- This plate closes the rear opening of a robot's base and carries every supply connection.
- Datum: the opening's centre line (x) and the underside of the base (height).
- Base: opening from x −56 to 56 and height 44 to 219 mm; M5 threads at x ±66, heights 44, 136 and 228. A soft gasket lies between.
- Power inlet at (0, 194): body 66 x 32 mm, M4 holes 84 mm apart across.
- Signal inlet at (−28, 146): body 27 mm round, M4 holes 42 mm apart across.
- Air union at (16, 152): 14 mm thread with its own nut.
- Battery box at (16, 84): body 58 mm square, M4 holes 70 mm apart in height.
- Inside, a cable bracket takes M5 screws at (−34, 70) and (−34, 94). Earth screws M5 at (42, 146) on the inner face and (−52, 108) on the outer face.
- Dust and splashes, IP54; cables are tugged by hand. 1,500 a year.

Ten screws have to hold things to this plate, and nobody can reach nuts behind it once it is closed. The plate is therefore thick enough to be tapped: 5 mm gives seven turns of M4 and six of M5.

It is laser-cut from mild steel S235, since all openings and thread holes then come from one flat cut with no tool to pay for. It is tapped, tumbled and powder coated black, with plugs in all ten threads to keep the powder out; the earth points stay bare metal.

The outline is 150 x 208 mm with 8 mm corners, which covers the opening and leaves 9 mm from the side screws' centres to the edge. The six fixing holes are 5.5 mm.

Openings follow the bodies closely, so that the flanges cover them: 68 x 34 mm for power, 28 mm for signal, 14.5 mm for air and 59 mm square for the battery box.

CAD program (CadQuery, mm):

```python
"""Connector plate, drawn flat: y is the height, z = 0 the outer face, and z points into the base."""

import cadquery as cq


def grid(xs, ys):
    return tuple((x, y) for x in xs for y in ys)


CLEAR = {3: 3.4, 4: 4.5, 5: 5.5, 6: 6.6, 8: 9, 10: 11, 12: 13.5, 16: 18}
PANEL_HALF = 75
PANEL_LOW = 32
PANEL_HIGH = 240
PANEL_HOLES = grid((-66, 66), (44, 136, 228))
POWER_INLET, SIGNAL_INLET, AIR_INLET, EARTH_STUD, BATTERY_BOX = (0, 194), (-28, 146), (16, 152), (42, 146), (16, 84)
POWER_HOLES, SIGNAL_HOLES, BATTERY_HOLES = ((-42, 0), (42, 0)), ((-21, 0), (21, 0)), ((0, -35), (0, 35))
BASE_TIE = -34
BASE_BRACKET_HOLES = grid((BASE_TIE,), (70, 94))
STRAP_STUD = (-52, 108)
PANEL_THICK = 5
BATTERY_SIDE = 58


def oblong(width, height, r, centre):
    return (
        cq.Workplane("XY")
        .box(width, height, PANEL_THICK, centered=(True, True, False))
        .edges("|Z")
        .fillet(r)
        .translate((*centre, 0))
    )


def about(centre, points):
    return [(centre[0] + x, centre[1] + y) for x, y in points]


INLET_SCREWS = [*about(POWER_INLET, POWER_HOLES), *about(SIGNAL_INLET, SIGNAL_HOLES), *about(BATTERY_BOX, BATTERY_HOLES)]

result = (
    oblong(2 * PANEL_HALF, PANEL_HIGH - PANEL_LOW, 8, (0, (PANEL_LOW + PANEL_HIGH) / 2))
    .cut(oblong(68, 34, 2, POWER_INLET))
    .cut(oblong(BATTERY_SIDE + 1, BATTERY_SIDE + 1, 5, BATTERY_BOX))
    .faces(">Z")
    .workplane(origin=(0, 0, 0))
    .pushPoints(PANEL_HOLES)
    .hole(CLEAR[5])
    .pushPoints([SIGNAL_INLET])
    .hole(28)
    .pushPoints([AIR_INLET])
    .hole(14.5)
    .pushPoints(INLET_SCREWS)
    .hole(4)
    .pushPoints([EARTH_STUD, STRAP_STUD, *BASE_BRACKET_HOLES])
    .hole(5)
)
```
